This is the central body of a tracked robot whose two side modules slide in and out across it. Measured from the robot's middle at the level of the guides, four 30 mm guides cross at 78 and 122 mm to front and rear, each in two bushes (34 x 20 mm) behind wipers (38 x 5 mm). The left module's two stand 122 mm ahead and 78 mm behind, the right module's the other way round. Two screw nuts, 30 mm across and 36 long, enter from the left 26 mm ahead and from the right 26 mm behind; each screw's free end leaves opposite, in a 25.4 mm sheath.

A deck lies 31 mm above the guides. The turret's axis is 260 mm ahead; its 80 mm brake dips 16 mm below the deck, over a slip ring 56 mm across. The turret's servo drive lies level with the slip ring, 80 mm ahead of the axis, on two M3 screws 38 mm apart. A camera sits on the front face, 5 mm above the guides, on two M4 screws 88 mm apart; its lead enters 10 mm higher. Within 145 mm to front and rear, the modules close to 76 mm from the middle plane, and beyond that their tracks close to 120 mm; the modules' housings pass 30 mm below the guides. A battery box begins 148 mm behind the middle. One module may carry 2.25 kN, 340 mm out. Outdoor use; 30 a year.

The guides decide this piece. A load at the module's middle puts 122 / 200 = 61% on its guide at 78 mm. With 2.25 kN at 340 mm and bushes 74 mm apart between centres, the outer bush of that guide takes 0.61 x 2.25 x 377 / 74 = 7.0 kN, or 11.7 MPa over 30 x 20 mm. A dry lined bush bears that, provided that both ends line up.

I mill the frame in one piece from 6061-T6 plate, 56 mm high, and bore the guides' seats in line. The spine is 104 mm wide. Its side walls are 25 mm thick, exactly a bush and a wiper deep. Between them a pocket, open below, leaves the nuts and guides free; a rebate takes a plate that shuts it. Two windows open the 5 mm top skin and save weight.

The front widens to 200 mm round a well for slip ring, servo drive and brake, with a 6 mm floor, thinned in part to 3.5. Tapped holes in the top take the deck, and two in the front the camera. Black anodising protects it outdoors.

The part in CadQuery (millimetres):

```python
"""Frame: x points to the robot's rear, y to its right, and z up from the floor; the guides lie at z = 255."""

import math
import cadquery as cq

PITCH = {3: 0.5, 4: 0.7, 5: 0.8, 6: 1.0, 8: 1.25, 10: 1.5, 12: 1.75}
LEAD_IN = 0.5
SLIP = 0.05
AXLE_HEIGHT = 143
GUIDE_HEIGHT = 112
GUIDE_X = (-122, 78)
WIDTH_SCREW_X = -26
SHEATH_D = 25.4
SHEATH_BORE = 21.5
SHEATH_SEAT = 12
TURRET_X = -260
FRAME_BOTTOM = 230
FRAME_TOP = 286
SPINE_HALF, SPINE_END, NOSE_X, NOSE_HALF = 52, 148, -374, 100
BUSH_D = 34
SCRAPER_D = 38
SCRAPER = 5
BELLY_HALF = 40
BELLY_REBATE = 4.5
SPINE_WELL = 27


def corners(x, y, centre=(0, 0)):
    return [(centre[0] + i * x, centre[1] + j * y) for i, j in ((1, 1), (-1, 1), (-1, -1), (1, -1))]


def mirrored(points):
    """Half an outline on the side of -y, completed about the x axis."""
    return points + [(x, -y) for x, y in reversed(points)]


def slab(points, low, high):
    """Extrudes a polygon from low to high."""
    return cq.Workplane("XY", origin=(0, 0, low)).polyline(points).close().extrude(high - low)


def pocket(points, low, high, radius=11):
    """A slab with rounded corners."""
    return slab(points, low, high).edges("|Z").fillet(radius)


def panel(x0, x1, half_width):
    return mirrored([(x0, -half_width), (x1, -half_width)])


def turned(places, *steps):
    """Round cutters with a half section through points (diameter, z); z points out of the work."""
    section = cq.Workplane("XZ").polyline([(d / 2, z) for d, z in steps]).close()
    return places.eachpoint(section.revolve(360, (0, 0, 0), (0, 1, 0)).val(), True)


def hole(places, diameter, depth):
    return places.circle(diameter / 2).extrude(-depth)


def seat(places, diameter, depth):
    """A bore that fits, with its lead-in."""
    return turned(places, (0, 0), (diameter + 2 * LEAD_IN, 0), (diameter, -LEAD_IN), (diameter, -depth), (0, -depth))


def tapped(places, size, engaged):
    """A blind thread for a screw that goes in so far, with the tap drill's hole under it."""
    thread, core = engaged + 2 * PITCH[size], round(size - PITCH[size], 1)
    bottom = -thread - 2 * PITCH[size]
    return turned(places, (0, 0), (size, 0), (size, -thread), (core, -thread), (core, bottom), (0, bottom))


TURRET_AXIS = (TURRET_X, 0)
GUIDE_LEVEL = AXLE_HEIGHT + GUIDE_HEIGHT
NOSE = [(NOSE_X, -62), (NOSE_X + 38, -NOSE_HALF), (-188, -NOSE_HALF)]
DECK_SCREWS = corners(55, 82, TURRET_AXIS)
TUB_SCREWS = corners(100, 38) + [(0, 38), (0, -38)]
SLIP_RING_SCREWS = [(TURRET_X, y) for y in (-34, 34)]
TURRET_DRIVE_AT = (TURRET_X - 80, 0)
WELL_FLOOR = FRAME_BOTTOM + 6
BELLY_SCREWS, BELLY_LEVEL = corners(100, 35) + [(0, 35), (0, -35)], FRAME_BOTTOM + BELLY_REBATE
CAMERA_SCREWS = [(-44, 0), (44, 0)]
FRONT_CAMERA_LEVEL = 260


def small_drive_points(centre):
    return [(centre[0], centre[1] + y) for y in (-19, 19)]


GUIDE_PLACES = [(i * x, 0) for x in GUIDE_X for i in (1, -1)]
NUT_SCREWS = [(WIDTH_SCREW_X + x, 0) for x in (-21, 21)]

well = [(TURRET_X - 42, -94), (TURRET_X + 42, -94), (TURRET_X + 42, -70), (TURRET_X + 66, -70), (-160, -36)]
frame = (
    slab(mirrored([*NOSE, (-152, -SPINE_HALF), (SPINE_END, -SPINE_HALF)]), FRAME_BOTTOM, FRAME_TOP)
    .edges("|Z and (not >X)").fillet(12)
    .edges("|Z and >X").fillet(3)
)

# the turret's well, with a trough round the slip ring's seat
frame = frame.cut(pocket(mirrored([(NOSE_X + 10, -70), (TURRET_X - 42, -70), *well]), WELL_FLOOR, FRAME_TOP))
trough = pocket(mirrored([(TURRET_X - 62, -30), (TURRET_X - 42, -52), *well]), WELL_FLOOR - 2.5, WELL_FLOOR)
island = cq.Workplane("XY", origin=(*TURRET_AXIS, WELL_FLOOR - 2.5)).circle(78 / 2).extrude(2.5)
frame = frame.cut(trough.cut(island))

# the hollow spine, its belly rebate and its top openings
frame = frame.cut(pocket(panel(-142, 142, SPINE_WELL), FRAME_BOTTOM, FRAME_TOP - 5))
frame = frame.cut(pocket(panel(-SPINE_END - 1, SPINE_END + 11, BELLY_HALF), FRAME_BOTTOM, BELLY_LEVEL, 10))
for x in (-54, 62):
    frame = frame.cut(pocket(panel(x - 52, x + 52, SPINE_WELL), FRAME_TOP - 5, FRAME_TOP))

# pockets from below, beside the well
for (x0, y0), (x1, y1) in (((-329, 85), (-316, 85)), ((-204, 85), (-192, 84))):
    slot = (
        cq.Workplane("XY", origin=((x0 + x1) / 2, (y0 + y1) / 2, FRAME_BOTTOM))
        .slot2D(math.hypot(x1 - x0, y1 - y0) + 22, 22, math.degrees(math.atan2(y1 - y0, x1 - x0)))
        .extrude(FRAME_TOP - 24 - FRAME_BOTTOM)
    )
    frame = frame.cut(slot).cut(slot.mirror("XZ"))

# the spine's two sides are alike, half a turn apart
side = cq.Workplane("XZ", origin=(0, -SPINE_HALF, GUIDE_LEVEL))
for cutter in (
    seat(side.pushPoints([(WIDTH_SCREW_X, 0)]), 30, 40),
    tapped(side.pushPoints(NUT_SCREWS), 5, 12),
    seat(side.pushPoints(GUIDE_PLACES), SCRAPER_D, SCRAPER),
    hole(side.pushPoints(GUIDE_PLACES), BUSH_D, SPINE_HALF),
    seat(side.pushPoints([(-WIDTH_SCREW_X, 0)]), SHEATH_D + SLIP, SHEATH_SEAT),
    hole(side.pushPoints([(-WIDTH_SCREW_X, 0)]), SHEATH_BORE + 0.5, SPINE_HALF),
):
    frame = frame.cut(cutter).cut(cutter.rotate((0, 0, 0), (0, 0, 1), 180))

belly = cq.Workplane(cq.Plane(origin=(0, 0, BELLY_LEVEL), xDir=(1, 0, 0), normal=(0, 0, -1)))
top = cq.Workplane("XY", origin=(0, 0, FRAME_TOP))
floor = cq.Workplane("XY", origin=(0, 0, WELL_FLOOR))
front = cq.Workplane("YZ", origin=(NOSE_X, 0, FRONT_CAMERA_LEVEL))
frame = (
    frame.cut(tapped(belly.pushPoints(BELLY_SCREWS), 4, 8))
    .cut(tapped(top.pushPoints(DECK_SCREWS), 8, 16))
    .cut(tapped(top.pushPoints(TUB_SCREWS), 6, 10))
    .cut(hole(floor.pushPoints(SLIP_RING_SCREWS + small_drive_points(TURRET_DRIVE_AT)), 3, WELL_FLOOR - FRAME_BOTTOM))
    .cut(front.pushPoints(CAMERA_SCREWS).circle(4 / 2).extrude(10))
    .cut(front.pushPoints([(0, 10)]).circle(10 / 2).extrude(10))
)

result = frame
```
